Rain and dust must stay out of an outdoor robot's hull where its removable flat deck lies on the hull's folded rim, and 25 such seals are needed a year. Taking the hull's centre line and the middle axle as datum, the rim's side lands are flat from 229 to 252 mm out on both sides, its ends lie at 467 mm ahead and 430 mm behind with lands folded 30 mm inward, of which the outer 7 mm are the bend's round, and its two front corners are cut off 18 mm across by 14 mm along. Solid spacers, 12 mm across and 2 mm high, hold the deck off the rim at 241 mm out on each side, 420 and 140 mm ahead and 140 and 400 mm behind.

The spacers fix the gap at 2 mm, so the seal only has to fill it. Closed-cell EPDM foam 3 mm thick is squeezed by a third there, soaks up no water and stands weather. It is cut flat in one piece: a ring made of strips would have joints to leak, and 25 a year pay for no mould.

The outer edge stays 1 mm inside the rim at the sides and 2 mm at the ends, and follows the cut front corners. The opening is 460 mm wide, so along the sides the foam starts 1 mm outside the rim's bend and lies on flat metal. That gives 21 mm of width along the sides and 27 mm across the ends, where the outer 5 mm lies over the rim's bend and 22 mm on flat metal.

Eight 13 mm holes clear the spacers by 0.5 mm all round. At least 3.5 mm of foam remains outside each hole and 4.5 mm inside it, so the ring is unbroken.

CAD program (build123d, mm):

```python
"""Deck gasket."""

from build123d import *

LEFT, RIGHT = SIDES = (1, -1)
THIN = 2
WALL = 3
THICK = 4
BEND_R = {THIN: 2, WALL: 4, THICK: 5}
FOAM, GASKET_GAP = 3, 2  # free and squeezed
STUD_X, STUDS_Y = 241, (-420, -140, 140, 400)  # the spacers' places; ahead is -y
DECK_STUDS = [(side * STUD_X, y) for side in SIDES for y in STUDS_Y]
STUD_FOOT = (12, GASKET_GAP)
HULL_HALF, NOSE_Y, TAIL_Y = 225, -471, 430
FRONT_Y = NOSE_Y + THIN + GASKET_GAP
LIP, FLANGE_X, FLANGE_MITRE = 30, 252, (18, 14)  # the rim that carries the deck

x, inside = FLANGE_X - 1, HULL_HALF + BEND_R[WALL] + 1
half = [(x - FLANGE_MITRE[0], FRONT_Y + 2), (x, FRONT_Y + 2 + FLANGE_MITRE[1]), (x, TAIL_Y - 2)]
with BuildPart() as gasket:
    with BuildSketch():
        Polygon(*half, *[(-a, b) for a, b in half[::-1]], align=None)
        with Locations((0, (FRONT_Y + TAIL_Y) / 2)):
            RectangleRounded(2 * inside, TAIL_Y - FRONT_Y - 2 * LIP + 2, 5, mode=Mode.SUBTRACT)
        with Locations(*DECK_STUDS):
            Circle(STUD_FOOT[0] / 2 + 0.5, mode=Mode.SUBTRACT)
    extrude(amount=FOAM)

result = gasket.part
```
